The base of a small robot arm has an open box at its back, where two cabinet cables plug in. This part closes the box. Datum: the middle of the base's underside, x to the right as seen from inside the box, z up, in mm.
- The opening spans x ±65 and z 16 to 86. Its rim has M4 threads at x ±65, z 17 and 85, and a 0.5 mm gasket.
- Power receptacle at (-36, 57): 42 mm hole, M3 screws on a 39.7 mm square.
- Signal receptacle at (36, 57): 36 mm hole, M3 screws on a 34.9 mm square.
- Inside: a circuit board on four M3 spacers with 3 mm studs, 20 × 36 mm apart round (1.5, 61); a battery clip with an M3 screw at (1.5, 43); an M4 earth bolt at (-56, 24).
- It comes off for battery changes, with no room for loose nuts behind the receptacles.
- Dust and light splashes; 800 a year.

The part is flat and mostly holes, so I laser-cut it from DC01 sheet. The two large openings then cost no tooling. A plate of 142 × 81.5 mm with 4 mm corners overlaps the opening by 5.5 to 6 mm all round, which gives the gasket its land.

The thickness follows from the threads. Thirteen M3 holes, for the receptacles, the board's spacers and the battery clip, are tapped straight into the plate, so none of them needs a nut. In 3.04 mm an M3 thread has six turns, and the spacers' 3 mm studs end flush. In 2 mm sheet it would have only four.

The four rim holes and the earth hole are plain, 4.5 mm across for M4. The plate is painted, with the earth bolt's seat kept bare.

The part in build123d (millimetres):

```python
"""Connector plate, drawn flat: X is the brief's x, Y is its z, and Z points from the plate's outer face into the box."""

from collections import namedtuple
from build123d import *

TAPPED_PLATE = 3.04
CLEARANCE = {3: 3.4, 4: 4.5, 5: 5.5, 6: 6.6, 8: 9}
FOOT_T = 10
BOX_W = 144
BOX_H = 92
Socket = namedtuple("Socket", "x hole flange holes shell rings key")  # rings: radius and count of the pins
SOCKETS = [Socket(-36, 42, 50.8, 39.7, 44.5, ((4, 4), (10, 9), (15.5, 13)), 0), Socket(36, 36, 44.5, 34.9, 38, ((4, 4), (8.5, 8), (13, 12)), 80)]  # MS3102 shells 28 and 24
SOCKET_Z = 57
BOARD_AT = (1.5, 61)
BOARD_HOLES = (20, 36)
CLIP_SCREW = (1.5, 43)
PLATE_EARTH = (-56, 24)


def rounded(corners):
    """A face through corners (u, v, radius)."""
    with BuildSketch() as sketch:
        Polygon(*[c[:2] for c in corners], align=None)
        for u, v, radius in corners:
            if radius:
                fillet(sketch.vertices().sort_by_distance((u, v, 0))[0], radius)
    return sketch.face()


def oblong(u0, u1, v0, v1, radius=0):
    return rounded([(u0, v0, radius), (u1, v0, radius), (u1, v1, radius), (u0, v1, radius)])


def blank(outline, thickness, holes=(), openings=()):
    """A flat piece on the XY plane; holes: (u, v, d)."""
    with BuildPart() as piece:
        with BuildSketch():
            add(outline)
            for opening in openings:
                add(opening, mode=Mode.SUBTRACT)
            for u, v, d in holes:
                with Locations((u, v)):
                    Circle(d / 2, mode=Mode.SUBTRACT)
        extrude(amount=thickness)
    return piece.part


def grid(du, dv, centre=(0, 0)):
    return [(centre[0] + a * du / 2, centre[1] + b * dv / 2) for a, b in ((1, 1), (-1, 1), (-1, -1), (1, -1))]


BOX_SCREWS = grid(BOX_W - 14, BOX_H - FOOT_T - 14, (0, (BOX_H + FOOT_T) / 2))
SOCKET_SCREWS = [p for s in SOCKETS for p in grid(s.holes, s.holes, (s.x, SOCKET_Z))]
BOARD_SCREWS = grid(*BOARD_HOLES, BOARD_AT)


def box_outline():
    return oblong(1 - BOX_W / 2, BOX_W / 2 - 1, FOOT_T + 0.5, BOX_H, 4)


holes = [*((*p, CLEARANCE[4]) for p in (*BOX_SCREWS, PLATE_EARTH)), *((s.x, SOCKET_Z, s.hole) for s in SOCKETS)]

result = blank(box_outline(), TAPPED_PLATE, holes + [(*p, 3) for p in (*SOCKET_SCREWS, *BOARD_SCREWS, CLIP_SCREW)])
```
